A pipe crawler is fed, and if stuck hauled out, by a cable at its tail. This part joins the cable's socket to the body and lets the cable swing from level to straight up. 150 a year, in sewage at up to 1 bar.

From the hinge axis:

- Body lugs: 23 mm apart, 16 mm in radius. The body's back face is 17 mm ahead, and the floor between the lugs 21 mm below.
- Two hollow pins with 13.90 mm journals enter from the sides to 4.6 mm from the middle, each with an O-ring 9.2 mm from it.
- Cable socket behind: a 19.94 mm pilot 6 mm long, a 21 × 1.5 O-ring round it, and M3 screws at ±16.5 mm across and ±10.5 mm in height.
- Eight thin wires pass from the socket to one of the pins through an 8 mm grommet.
- Pull: 2230 N.
- The body must stop the swing at both ends.

A tongue 22.6 mm wide fits between the lugs with 0.2 mm a side, and a 45 × 34 mm block behind it carries the socket. The block starts 18 mm from the axis, so it clears the lugs as it swings.

The stops cost no extra pieces. Half the block's height is 17 mm, the distance to the body's back face, so its top lies flat on that face at 90 degrees. A heel at the front of the tongue meets the same face when level.

At 2230 N the tongue works at about 6 MPa beside the bore: two ligaments of 8 × 22.6 mm. Aluminium 6061 is ample, milled from a block. Hard anodising gives the O-rings a durable surface. It closes the 14 mm bore by 0.05 mm, which leaves the journals 0.05 mm of play. An 8 mm hole leads the wires from the socket's room to the hinge.

The model, in CadQuery:

```python
"""Swivel."""

from math import acos, atan2, cos, degrees, hypot, radians, sin
import cadquery as cq

SIDES = (1, -1)  # the crawler's left (+x) and right (-x); its nose points to -y


def polar(r, angle, centre=(0, 0)):
    return centre[0] + r * cos(radians(angle)), centre[1] + r * sin(radians(angle))


PITCH = {1.6: 0.35, 2: 0.4, 2.5: 0.45, 3: 0.5, 4: 0.7, 5: 0.8, 6: 1}
GLAND = {1: (1.3, 0.78), 1.2: (1.6, 0.9), 1.5: (2.1, 1.15)}  # O-ring cord: width and depth of its face groove
LEAD_IN = 0.4
BACK_FACE = 113
HINGE = (130, 12)
LUG_X = 11.5
HINGE_D = 14
LOOM_WAY = 8
SWIVEL_ROOM = 12
SOCKET_PILOT_D = 20
TONGUE_R, BLOCK_FRONT, BLOCK_BACK, BLOCK_W, BLOCK_H = 15, 18, 36, 45, 2 * (HINGE[0] - BACK_FACE)
TETHER_FACE = (0, BLOCK_BACK, 0)
BLOCK_BEVEL = 1.5
BLOCK_CORNER = 3.5
TETHER_HOLES = [(s * 16.5, y) for s in SIDES for y in (-10.5, 10.5)]


def seat(body, plane, d, depth):
    """A fitting bore with its lead-in."""
    return body.copyWorkplane(cq.Workplane(plane)).cskHole(d, d + 2 * LEAD_IN, 90, depth)


def tap(body, points, d, depth):
    """A blind thread, drilled two pitches deeper."""
    for hole_d, hole_depth in ((d, depth), (d - PITCH[d], depth + 2 * PITCH[d])):
        body = body.faces(">Y").workplane(origin=TETHER_FACE).pushPoints(points).hole(hole_d, hole_depth)
    return body


def belt(*circles):
    """The taut outline round circles (u, v, r), listed anticlockwise."""
    pairs = list(zip(circles, circles[1:] + circles[:1]))
    normals = [degrees(atan2(b[1] - a[1], b[0] - a[0]) - acos((a[2] - b[2]) / hypot(b[0] - a[0], b[1] - a[1]))) for a, b in pairs]
    outline = cq.Workplane("YZ").moveTo(*polar(circles[0][2], normals[-1], circles[0]))
    for k, (a, b) in enumerate(pairs):
        wrap = (normals[k] - normals[k - 1]) % 360
        outline = outline.threePointArc(polar(a[2], normals[k] - wrap / 2, a), polar(a[2], normals[k], a))
        outline = outline.lineTo(*polar(b[2], normals[k], b))
    return outline.close()


heel = BACK_FACE - HINGE[0]
tongue = belt((0, 0, TONGUE_R), (heel + 2, -4, 2), (heel + 2, -9, 2), (-9, 2 - TONGUE_R, 2)).extrude(LUG_X - 0.2, both=True)
neck = cq.Workplane("XY").box(2 * (LUG_X - 0.2), BLOCK_FRONT, 2 * TONGUE_R).translate((0, BLOCK_FRONT / 2, 0))
block = (
    cq.Workplane("XY")
    .box(BLOCK_W, BLOCK_BACK - BLOCK_FRONT, BLOCK_H)
    .translate((0, (BLOCK_FRONT + BLOCK_BACK) / 2, 0))
    .edges("|Y")
    .fillet(8)
    .faces(">Y")
    .chamfer(BLOCK_BEVEL)
)
swivel = tongue.union(neck).union(block)

for s in SIDES:
    edge = s * BLOCK_W / 2
    corner = (
        cq.Workplane("XY")
        .polyline([(edge, BLOCK_FRONT), (edge, BLOCK_FRONT + BLOCK_CORNER), (edge - s * BLOCK_CORNER, BLOCK_FRONT)])
        .close()
        .extrude(BLOCK_H / 2, both=True)
    )
    flank = cq.Plane(origin=(s * (LUG_X - 0.2), 0, 0), xDir=(0, s, 0), normal=(s, 0, 0))
    swivel = seat(swivel.cut(corner), flank, HINGE_D, LUG_X)

swivel = (
    swivel.faces(">Y")
    .workplane(origin=TETHER_FACE)
    .hole(24, GLAND[1.5][1])
    .faces(">Y")
    .workplane(origin=TETHER_FACE)
    .cboreHole(LOOM_WAY, SOCKET_PILOT_D, SWIVEL_ROOM, BLOCK_BACK)
)
swivel = tap(swivel, TETHER_HOLES, 3, 8)

result = swivel
```
